The bell joins propeller, shaft and magnet ring of an outrunner motor that turns at up to 45,000 rpm with 37 mN m at peak. Datum: shaft axis and the plane the propeller sits on; depths in mm below it.

- Propeller: hub 9.7 across and 5 high, two M2 x 7 screws 5 apart, centred by the shaft's tip.
- Shaft: 2.008 to 2.012 where it is pressed in from below, up to a collar at depth 2.4.
- Steel ring: 17.6 inside, 19.4 outside, top face at depth 1.8, pressed on.
- Twelve magnets, each 25° of arc, bonded inside the ring with tops at depth 2.8; they must be evenly spaced.
- Standing still inside: coils from radius 4.4 to 6.7 up to depth 2.2, a tube 6.5 across up to 2.8, and a core of radius 7.5 up to 3.0.

The coils need cooling air. Four motors a craft, 4,000 a year.

Concentricity comes first at 45,000 rpm, so the bell is turned from aluminium 7075-T6 bar, with the shaft bore and the ring's spigot cut in one chucking. Spokes, magnet seats and threads are then milled. The bore is 2 mm H5, which makes the shaft 0.004 to 0.012 mm tight.

The ring presses on to a 17.65 mm spigot, 1 mm high. Below it stand twelve teeth, 0.8 mm high and 4.6° wide, which fill the 5° gaps between magnets and space them without a jig.

Six spokes 0.9 mm wide leave large windows for air. At peak torque each carries 37 / 7.9 / 6 = 0.8 N, about 10 MPa in bending. Their undersides clear the coils by 0.4 mm.

The crown slopes from the rim up to an 8.6 mm seat for the propeller. The hub is 2.4 mm deep, and the propeller screws use 2 mm of its thread.

CAD program (build123d, mm):

```python
"""Motor bell. z runs up the shaft's axis from the motor's foot; the propeller's seat, the brief's datum, is at z = 11.8."""

import math
from build123d import *

M2 = 2
MOTOR_D = 19.4
TUBE_H = 9
BEARING_ID = 2
POLES = 12
MAGNET_ARC = 25
SPACER_H, SPACER_ARC, SPACER_R, SKIRT_R = 0.8, 4.6, 8.5, 7.9  # the bell's teeth between the magnets
RING_ID, RING_Z, RING_H = 17.6, 2.8, 7.2
BELL_Z = RING_Z + RING_H
SPIGOT_H, RIM_H, RIM_CHAMFER, BELL_HUB_D, PROP_SEAT_Z = 1, 0.9, 0.5, 8.6, 11.8
SPOKES, SPOKE_W, WINDOW_R = 6, 0.9, 0.8
RING_PRESS = 0.05
COLLAR_H = 0.4
PROP_SCREWS = 5


def outline(corners):
    """A face from corners (x, y, radius)."""
    if sum(a[0] * b[1] - a[1] * b[0] for a, b in zip(corners, corners[1:] + corners[:1])) < 0:
        corners = corners[::-1]
    ends = []
    for k, (x, y, r) in enumerate(corners):
        p = Vector(x, y)
        a, b = ((Vector(*corners[n % len(corners)][:2]) - p).normalized() for n in (k - 1, k + 1))
        half = math.radians(a.get_angle(b)) / 2
        run = r / math.tan(half)
        ends.append((p + a * run, p + (a + b).normalized() * (r / math.sin(half) - r), p + b * run))
    edges = []
    for k, (start, crown, end) in enumerate(ends):
        if corners[k][2]:
            edges.append(Edge.make_three_point_arc(start, crown, end))
        edges.append(Edge.make_line(end, ends[(k + 1) % len(ends)][0]))
    return Face(Wire(edges))


def polar(r, angle):
    return r * math.cos(math.radians(angle)), r * math.sin(math.radians(angle))


def turned(profile):
    """A half section from points (radius, z)."""
    return Plane.XZ * outline([(r, z, 0) for r, z in profile])


def bell_section():
    rim, spigot, bore, hub, seat = MOTOR_D / 2, (RING_ID + RING_PRESS) / 2, BEARING_ID / 2, TUBE_H + COLLAR_H, BELL_Z - SPIGOT_H
    return [(bore + 0.15, hub), (3.7, hub), (3.7, BELL_Z), (SKIRT_R, BELL_Z), (SKIRT_R, seat - SPACER_H), (SPACER_R, seat - SPACER_H), (SPACER_R, seat),
            (spigot - 0.2, seat), (spigot, seat + 0.2), (spigot, BELL_Z), (rim, BELL_Z), (rim, BELL_Z + RIM_H - RIM_CHAMFER), (rim - RIM_CHAMFER, BELL_Z + RIM_H),
            (BELL_HUB_D / 2, PROP_SEAT_Z), (bore, PROP_SEAT_Z), (bore, hub + 0.15)]


def bell_windows():
    with BuildSketch(mode=Mode.PRIVATE) as windows:
        Circle(SKIRT_R)
        Circle(BELL_HUB_D / 2, mode=Mode.SUBTRACT)
        with PolarLocations(MOTOR_D / 4, SPOKES):
            Rectangle(MOTOR_D / 2, SPOKE_W, mode=Mode.SUBTRACT)
        fillet(windows.vertices(), WINDOW_R)
    return windows.sketch


def magnet_seat():
    """The gap between two of the bell's teeth, in plan; the first magnet lies in its middle."""
    half = (360 / POLES - SPACER_ARC) / 2
    return [(*polar(r, MAGNET_ARC / 2 + way * half), 0) for r, way in ((6, -1), (12, -1), (12, 1), (6, 1))]


windows, seat = bell_windows(), outline(magnet_seat())
with BuildPart() as bell:
    revolve(turned(bell_section()), Axis.Z)
    with BuildSketch(Plane.XY.offset(BELL_Z - SPIGOT_H)):
        with PolarLocations(0, POLES):
            add(seat)
    extrude(amount=-SPACER_H, mode=Mode.SUBTRACT)
    extrude(Pos(0, 0, BELL_Z - 0.1) * windows, 2, mode=Mode.SUBTRACT)
    with Locations((0, PROP_SCREWS / 2), (0, -PROP_SCREWS / 2)):
        Hole(M2 / 2, 2 * PROP_SEAT_Z)

result = bell.part
```
